Fixed half of a lid hinge on a laboratory centrifuge; each machine has two hinges. Datum: the hinge axis, x along it from the hinge's middle.

- It stands on a flat deck 7 mm below the axis, over two M5 threads at x = ±20, 21 mm ahead of the axis.
- A 6 mm pin slides in by hand. Its retaining clips sit 56.4 mm apart.
- The lid's knuckle, 28 mm wide and 12.5 mm in diameter, turns on the pin at the middle.
- With the lid shut, the lid's half comes down to 1.75 mm above the axis. Two of its screw heads reach 1 mm below the axis, at x = ±8 and 21 mm ahead.
- Load: 800 N in any direction across the pin, when someone pushes the open lid back.
- Wiped with water and 70% ethanol.
- 4,000 a year.

Knuckle and foot share one section, so I extrude it solid in 7075-T6, saw it to 56 mm, drill and ream the bore, mill away the middle of the knuckle and anodise it. That length fits between the pin's clips with 0.4 mm to spare.

The foot is 5.25 mm thick. Its top lies 1.75 mm below the axis, leaving 0.75 mm under the lid's screw heads. An upward pull bends it most across the two 5.5 mm screw holes: 800 × 21 / (45 × 5.25² / 6) ≈ 81 MPa, well below the alloy's 505 MPa yield.

The knuckle is 12.5 mm in diameter with a 6.1 mm bore. The bore isn't extruded, because 7075 is poorly suited to hollow sections and a die would not hold the pin's 0.1 mm of play. The milled gap is 28.4 mm wide, for 0.4 mm of side play, and runs 10.25 mm ahead of the axis to clear the turning knuckle. Its corners have a 3.5 mm radius, so an ordinary cutter can make them.

The part in OpenSCAD (millimetres):

```openscad
// Deck leaf.

$fn = 96;

M5_HOLE = 5.5;
LID_GAP = 14;
HINGE_W = 56;
KNUCKLE_W = 28;
KNUCKLE_R = 6.25;
LEAF_L = 30;
LEAF_T = 5.25;
HINGE_PIN = 6;
LEAF_HOLE_Y = -21;
DECK_LEAF_HOLES = [-20, 20];
HINGE_BORE = HINGE_PIN + 0.1;
GAP_Y = KNUCKLE_R + 4;
DECK_LEAF_GAPS = [[0, KNUCKLE_W + 0.4, 2 * GAP_Y, 3.5]];  // middle, width, length, radius

module holes(points, d, depth = 6) {
    for (p = points)
        translate(p)
            cylinder(d = d, h = 2 * depth, center = true);
}

module leaf_section() {
    circle(KNUCKLE_R);
    translate([-LEAF_L, -LID_GAP / 2])
        square([LEAF_L, LEAF_T]);
}

module gap(middle, width, length, radius) {
    translate([middle, length / 2 - GAP_Y])
        linear_extrude(2 * LID_GAP, center = true)
            offset(r = radius)
                square([width - 2 * radius, length - 2 * radius], center = true);
}

module leaf(gaps, screws) {
    difference() {
        rotate([90, 0, 90])
            linear_extrude(HINGE_W, center = true)
                difference() {
                    leaf_section();
                    circle(d = HINGE_BORE);
                }
        for (g = gaps)
            gap(g[0], g[1], g[2], g[3]);
        translate([0, 0, -LID_GAP / 2])
            holes([for (x = screws) [x, LEAF_HOLE_Y, 0]], M5_HOLE);
    }
}

leaf(DECK_LEAF_GAPS, DECK_LEAF_HOLES);
```
